Needed: a hub that joins a replaceable track sprocket to its drive shaft, 120 a year, for a carrier that works in mud.

All distances are outward from the hub's inner end, in mm.

- Shaft: 30 in diameter, ending at 85. Its key is 8 wide, stands 3 proud, and bears over 72 of its length.
- A seal's running ring, 35 outside, touches the inner end. The hub is clamped against it by a 40 mm washer at 86.
- The fixed bearing housing round the seal ends at 2. Its mouth there is 52 in diameter, and grit should be kept out of it.
- Sprocket: 15 thick, mid-plane at 23, bore 50, six 9 mm holes on a 70 circle. It comes off outward.
- Torque: 275 N m peak, reversing.
- The track's guide horns pass at a radius of 73.

The sprocket must run true and come off without disturbing the seal. The hub is a 50 mm cylinder with one flange, turned from C45 and zinc-plated. Pilot, flange face and bore are cut in one chucking, so the sprocket runs true to the shaft.

The flange is 90 in diameter and 12 thick, with its face at 15.5 to set the sprocket's mid-plane at 23. Its back is at 3.5 and clears the housing by 1.5. The 50 mm end enters the housing's 52 mm mouth by 2, which leaves a narrow gap against grit.

Six M8 threads go through the flange. Peak torque puts 275 / 0.035 / 6 = 1.3 kN on each screw's place, which friction under a tight M8 carries.

The 86 length uses the whole key: 18.3 kN / (72 x 3) = 85 MPa at peak. The keyway is broached 3.3 deep, so the key bears on its sides only. 6.7 mm of wall remain over it.

The model, in FreeCAD:

```python
"""Sprocket hub."""

import FreeCAD as App
import Part
from FreeCAD import Vector

TRACK_Y = 372
SPROCKET_T = 15
SHAFT_BEARING = (30, 40.3, 62, 16)  # 6206-2RS: the outer one takes 1.6 times the sprocket's load, and so bears 7 kN there
SHAFT_D = 30
BEARING_Y = (245, 320)
KEY = (8, 7, 80)
KEY_WAY = 3.3
SEAL_SLEEVE_L = 13
SEAL_SLEEVE_Y = BEARING_Y[1] + SHAFT_BEARING[3]
HUB_Y, HUB_L, HUB_D, HUB_FLANGE, HUB_CIRCLE, HUB_BOLTS = SEAL_SLEEVE_Y + SEAL_SLEEVE_L, 86, 50, (90, 12), 70, 6


def half_section(points):
    """(radius, z) points to revolve about z."""
    corners = [Vector(r, 0, z) for r, z in points]
    return Part.Face(Part.makePolygon(corners + corners[:1]))


def hub_outline():
    """(radius, z) from the outer end inward; the sprocket sits on the pilot, against the flange."""
    r, flange, face = HUB_D / 2 - 0.02, HUB_FLANGE[0] / 2, TRACK_Y - SPROCKET_T / 2 - HUB_Y
    back = face - HUB_FLANGE[1]
    return [(r - 1, HUB_L), (r, HUB_L - 1), (r, face), (flange - 0.5, face), (flange, face - 0.5), (flange, back + 0.5), (flange - 0.5, back),
            (r, back), (r, 0.5), (r - 0.5, 0)]


bore = SHAFT_D / 2
section = half_section(hub_outline() + [(bore + 0.5, 0), (bore, 0.5), (bore, HUB_L - 0.5), (bore + 0.5, HUB_L)])
hub = section.revolve(Vector(0, 0, 0), Vector(0, 0, 1), 360)
hub = hub.cut(Part.makeBox(bore + KEY_WAY, KEY[0], HUB_L, Vector(0, -KEY[0] / 2, 0)))
hole = Part.makeCylinder(4, HUB_L, Vector(HUB_CIRCLE / 2, 0, 0))
for i in range(HUB_BOLTS):
    hub = hub.cut(hole.rotated(Vector(0, 0, 0), Vector(0, 0, 1), i * 360 / HUB_BOLTS))

result = hub
Part.show(result)
```
